Cables run through three of a robot arm's joints inside a thin aluminium tube, 14 mm outside and 12 mm inside, that keeps them off a fast hollow shaft with a 16 mm bore. This part guides the tube's free end, which turns in it up to 170° each way at no more than 120°/s, and must keep the cables off the tube's edge; 300 are needed a year. It sits in an 18 mm hole through a 2 mm thick aluminium plate, and the tube ends 1 mm beyond that plate's outer face. In two of the joints a rubber bush, 8 mm long and made for a 12 mm bore, is pushed in from outside to grip the cables. A circuit board with a 23 mm hole lies 16.5 mm from the plate. It runs dry, indoors.

The tube turns slowly and can't be greased beside a circuit board, so I want a plastic that slides dry on aluminium. Acetal does, and it turns cleanly: the guide is made on the end of a rod and parted off.

A spigot 2 mm long presses into the plate with 0.09 mm of interference. Its bore is turned to 14.2 mm, and the press closes it by about as much as the interference, to 14.1 mm. That still lets the tube turn, which can shift only about 0.05 mm to the side, against the 1 mm that separates it from the fast shaft. The bore ends at a step 1.5 mm above the plate, which leaves 0.5 mm beyond the tube's end.

Past the step the hole narrows to 12 mm, level with the tube's inside, so the cables meet plastic and not a metal edge. This narrower part is 8 mm long, which gives the rubber bush its full grip. The body is 22 mm across and stands 9.5 mm above the plate, so 7 mm remain to the board, and the bush can go in through the board's hole.

The part in FreeCAD (millimetres):

```python
"""Large sleeve guide. It keeps a sleeve's free end clear of the spinning shaft, and its lip keeps the cores off the sleeve's edge."""

import FreeCAD as App
import Part
from FreeCAD import Vector

LEAD_IN = 0.5

GUIDE_WALL, GUIDE_SPIGOT, GUIDE_FLANGE, GUIDE_LIP, GUIDE_PLAY, GUIDE_PRESS = 2, 2, 2.5, 1, 0.2, 0.09  # the bush in which a cable sleeve's free end turns
BUSH_LENGTH = 8
TALL_GUIDE = GUIDE_FLANGE - GUIDE_LIP + BUSH_LENGTH  # a drive's sleeve guide has room for a bush of its own


def turned(profile):
    """A profile of (radius, level) points, revolved about the Z axis."""
    points = [Vector(radius, 0, level) for radius, level in profile]
    face = Part.Face(Part.makePolygon(points + points[:1]))
    return face.revolve(Vector(0, 0, 0), Vector(0, 0, 1), 360)


def guide_seat(sleeve):
    return sleeve[0] + 2 * GUIDE_WALL


def guide_outside(sleeve, height):
    spigot = (guide_seat(sleeve) + GUIDE_PRESS) / 2
    return [(spigot - 0.3, -GUIDE_SPIGOT), (spigot, 0.3 - GUIDE_SPIGOT), (spigot, 0), (guide_seat(sleeve) / 2 + GUIDE_WALL, 0), (guide_seat(sleeve) / 2 + GUIDE_WALL, height)]


def guide_inside(sleeve, height):
    bore, lip, shoulder = (sleeve[0] + GUIDE_PLAY) / 2, sleeve[0] / 2 - sleeve[1], GUIDE_FLANGE - GUIDE_LIP
    return [(bore + LEAD_IN, -GUIDE_SPIGOT), (bore, LEAD_IN - GUIDE_SPIGOT), (bore, shoulder), (lip, shoulder), (lip, height)]


sleeve = (14, 1)  # outside, wall
height = TALL_GUIDE

guide = turned(guide_outside(sleeve, height) + guide_inside(sleeve, height)[::-1])

result = guide
Part.show(result)
```
